- Two of these work back to back in one bore and close the jaws of a small gripper; 3,000 a year.
- Bore: 8 H7, hard-anodised aluminium. Distances run from its centre plane, where the twin piston begins.
- Air: 2.5 to 6 bar, dry or oiled, through a 1.5 mm hole at the centre plane. It must never be shut off.
- Seal: bought NBR U-cup 8 × 4.8 × 2.3, lips toward the air, touching the bore 2.0 mm from its heel. The bore wall is unbroken only to 5.9 mm.
- Output: 30 N onto a 3 mm radius aluminium round, 4 mm wide, up to 0.5 mm off axis. It stands at 5.28 mm at rest and moves out 3.0 mm.
- Return: the same round pushes it home with as little as 3 N.
- Temperature: -20 to +80 °C.

Dry air and a weak return push call for a material that slides unlubricated on anodised aluminium, so I turn the piston from acetal rod.

It is 5.18 mm long, which leaves 0.1 mm to the centre plane at rest. The diameter is 7.93: at 80 °C the acetal has grown about 0.05 mm and the bore 0.01, so it still runs free.

The groove is 4.8 mm in diameter and 2.5 wide for the 2.3 mm seal. It starts 1.1 mm from the inner end, which puts the lip at 4.7 mm at full travel, 1.2 mm short of the broken wall. A land on each side of the groove guides the piston.

A boss 3 mm across and 0.2 high keeps the two inner faces apart, so air always gets in between them. The outer face is plain and flat for the round to roll on. Contact pressure there is about √(7.5 N/mm × 3,100 MPa / (π × 3 mm)) = 50 MPa, which acetal bears.

The part in CadQuery (millimetres):

```python
"""Piston. The boss is at z = 0; the flat face at the top bears on the jaw's heel."""

import math

import cadquery as cq

CYLINDER_D = 8
PIVOT_X, PIVOT_Y = 6.3, -2.3
SWING = 12.5  # from open until the teeth meet
HEEL_X, HEEL_Y, HEEL_R = 4.6, 11.6, 3  # the round that rolls on the middle of the piston's face
PISTON_D = CYLINDER_D - 0.07
BOSS_D, BOSS_L = 3, 0.2  # keeps the air passage uncovered
PISTON_CHAMFER = 0.2
GROOVE_D, GROOVE_Z, GROOVE_W = 4.8, 1.1, 2.5
PISTON_GAP = 0.1  # from the centre plane, at rest


def in_body(point, turn=SWING):
    """Where a point of the right jaw lies in the body when the jaw has opened by that angle."""
    x, y = point
    c, s = math.cos(math.radians(turn)), math.sin(math.radians(turn))
    return cq.Vector(PIVOT_X + x * c - y * s, PIVOT_Y + x * s + y * c)


HEEL = (HEEL_X, HEEL_Y)
PISTON_L = in_body(HEEL).x - HEEL_R - PISTON_GAP

boss = cq.Workplane("XY").circle(BOSS_D / 2).extrude(BOSS_L)
groove = (
    cq.Workplane("XY")
    .workplane(offset=GROOVE_Z)
    .circle(PISTON_D)
    .circle(GROOVE_D / 2)
    .extrude(GROOVE_W)
)

piston = (
    cq.Workplane("XY")
    .workplane(offset=BOSS_L)
    .circle(PISTON_D / 2)
    .extrude(PISTON_L - BOSS_L)
    .edges("%CIRCLE")
    .chamfer(PISTON_CHAMFER)
    .union(boss)
    .cut(groove)
)

result = piston
```
